On top of a sheet-steel sensor column, 150 mm wide and 89 mm deep at its upper end, a navigation lidar stands on a levelling plate of 232 mm diameter; together they weigh about 1.6 kg. The part between them closes the column and carries three M8 levelling studs on a 210 mm circle, one toward the truck's nose, with nuts above and below; the circle's centre is 36 mm behind the column's front. The lidar's cable and plug come up through the middle, a knock from front or rear should not meet the levelled plate first, and 150 columns are built a year.

The load is tiny. What counts is that the studs stay where they were set.

A flat disc of 5 mm mild steel, laser-cut, is welded to the column's top. It is thicker than the load asks for, so that it stays flat during welding and when the nuts are tightened.

All three studs fall outside the column's outline, the nearest by about 16 mm, so a spanner reaches the lower nuts from below. Their holes are 9 mm, which lets a stud lean a little while the lidar is levelled.

The disc is 276 mm across and stands 22 mm out beyond the levelling plate all round. A knock lands on the welded part, and the lidar keeps its setting.

A 44 mm hole in the middle passes the cable with its plug on. The disc is tumbled, so no sharp edge touches the cable.

The model, in build123d:

```python
"""Head disc."""

import math
from build123d import *

def sin(angle):
    return math.sin(math.radians(angle))


def cos(angle):
    return math.cos(math.radians(angle))


def polar(radius, angle):
    return radius * cos(angle), radius * sin(angle)


def circle_of(count, diameter, first=0):
    return [polar(diameter / 2, first + k * 360 / count) for k in range(count)]


HEAD_D = 276
HEAD_T = 5
HEAD_WAY = 44
HEAD_STUDS = circle_of(3, 210, 270)
CLEAR = {3: 3.4, 4: 4.5, 5: 5.5, 6: 6.6, 8: 9, 10: 11, 12: 13.5, 16: 17.5, 20: 22}


def rounds(points, diameter, mode=Mode.SUBTRACT):
    with Locations(*points):
        Circle(diameter / 2, mode=mode)


with BuildPart() as head:
    with BuildSketch():
        Circle(HEAD_D / 2)
        Circle(HEAD_WAY / 2, mode=Mode.SUBTRACT)
        rounds(HEAD_STUDS, CLEAR[8])
    extrude(amount=HEAD_T)

result = head.part
```
